One pinion should serve the drive, steering and arm of a toy rover. Datum: the gear's middle plane on its axis.

- Teeth: module 1, 20° pressure angle, 20 teeth.
- Runs with equal gears at 20 mm centres, a 40-tooth gear at 30 mm, and a single-start worm of 20 mm pitch diameter at 20 mm.
- Also meshes at a right angle with a ring of face teeth at 30 mm radius.
- Axle: cross-shaped, 7.35 mm across, arms 2 mm thick. One version has a collar, 8.8 mm across, lying from 2.9 to 4.9 mm on one side of the datum.
- Room between the arm's rods: 10.2 mm.
- Worst tooth load: 20 N, from the worm at stall.
- Up to 90 rpm, open and dry.
- Fitted by hand; 270,000 yearly.

Two kinds of mesh shape the teeth. For gears side by side and for the worm they run straight for 3.6 mm. Over one face they then curve inward to 0.66 of full size, so that they enter face teeth at a right angle without their corners catching.

Taking the worm's 20 N on one tooth over the straight length alone gives 20 / (3.6 × 1 × 0.32) = 17 MPa at the root, which suits acetal. Acetal also runs dry.

The gear is 8.8 mm long, within the 10.2 mm gap. A recess in the domed face, 9.4 mm wide and 1.8 mm deep, takes the axle's collar. Behind it the cross bore grips over 7 mm.

The back is hollow between hub and rim, so the teeth are not backed by thick plastic that shrinks unevenly. The mould parts in the straight part of the teeth, and the gates lie on the hub.

CAD program (FreeCAD, mm):

```python
"""Small gear."""

import math
import FreeCAD as App
import Part
from FreeCAD import Vector

SLOT_W = 1.94
BORE_D = 7.28
SMALL = 20
TOOTH_PLAY = 0.13
HUB = 4.4
SMALL_DOME = [(0.2, 1), (1.8, 0.93), (3.2, 0.81), (4.4, 0.66)]  # height and scale of the teeth on the domed face
Z = Vector(0, 0, 1)


def polar(radius, degrees):
    return Vector(radius * math.cos(math.radians(degrees)), radius * math.sin(math.radians(degrees)), 0)


def cross(d, arm, low, high):
    height = high - low
    bar = Part.makeBox(d + 1, arm, height, Vector(-(d + 1) / 2, -arm / 2, low))
    other = Part.makeBox(arm, d + 1, height, Vector(-arm / 2, -(d + 1) / 2, low))
    return bar.fuse(other).removeSplitter().common(Part.makeCylinder(d / 2, height, Vector(0, 0, low)))


def cross_bore(low, high):
    """The bore that grips a cross axle, with a lead-in at each end."""
    low, high = low - 0.1, high + 0.1
    bore = cross(BORE_D, SLOT_W, low, high)
    mouths = [Part.makeCone(2.6, 1.2, 0.7, Vector(0, 0, z), way * Z) for z, way in ((low, 1), (high, -1))]
    return bore.multiFuse(mouths).removeSplitter()


def teeth(module, count, play=TOOTH_PLAY):
    """The outline of a 20 degree involute gear with a tooth on +x."""
    pressure, pitch_r = math.radians(20), module * count / 2
    base, root, tip = pitch_r * math.cos(pressure), pitch_r - module * 1.25, pitch_r + module

    def half(r):
        roll = math.acos(min(1, base / r))
        return math.degrees((math.pi / 2 - play / module) / count + math.tan(pressure) - pressure - math.tan(roll) + roll)

    flank, step = (base, 0.6 * base + 0.4 * tip, tip), 360 / count
    edges = []
    for k in range(count):
        mid = k * step
        rise = [polar(r, mid - half(r)) for r in flank]
        fall = [polar(r, mid + half(r)) for r in reversed(flank)]
        start, end = polar(root, mid - half(base)), polar(root, mid + half(base))
        following = polar(root, mid + step - half(base))
        edges += [
            Part.LineSegment(start, rise[0]).toShape(),
            Part.Arc(*rise).toShape(),
            Part.LineSegment(rise[-1], fall[0]).toShape(),
            Part.Arc(*fall).toShape(),
            Part.LineSegment(fall[-1], end).toShape(),
            Part.LineSegment(end, following).toShape(),
        ]
    return Part.Wire(edges)


def domed(count, back, dome):
    """Spur teeth that run on over one face, so that they mesh side by side or at a right angle."""
    sections = []
    for z, f in [(back, 1), *dome]:
        outline = teeth(1, count)
        if f != 1:
            outline.scale(f)
        outline.translate(Vector(0, 0, z))
        sections.append(outline)
    return Part.makeLoft(sections, True, True)


part = domed(SMALL, -3.4, SMALL_DOME)
hollow = Part.makeCone(7.5, 7.4, HUB, Vector(0, 0, -HUB)).fuse(Part.makeCone(7.4, 6.9, 1.3))
part = part.cut(hollow)
part = part.fuse(Part.makeCone(4.9, 5, HUB + 1.3, Vector(0, 0, -HUB))).removeSplitter()
part = part.cut(Part.makeCylinder(4.7, 1.8, Vector(0, 0, HUB - 1.8)))  # takes an axle's collar
part = part.cut(cross_bore(-HUB, HUB - 1.8))

result = part.removeSplitter()
Part.show(result)
```
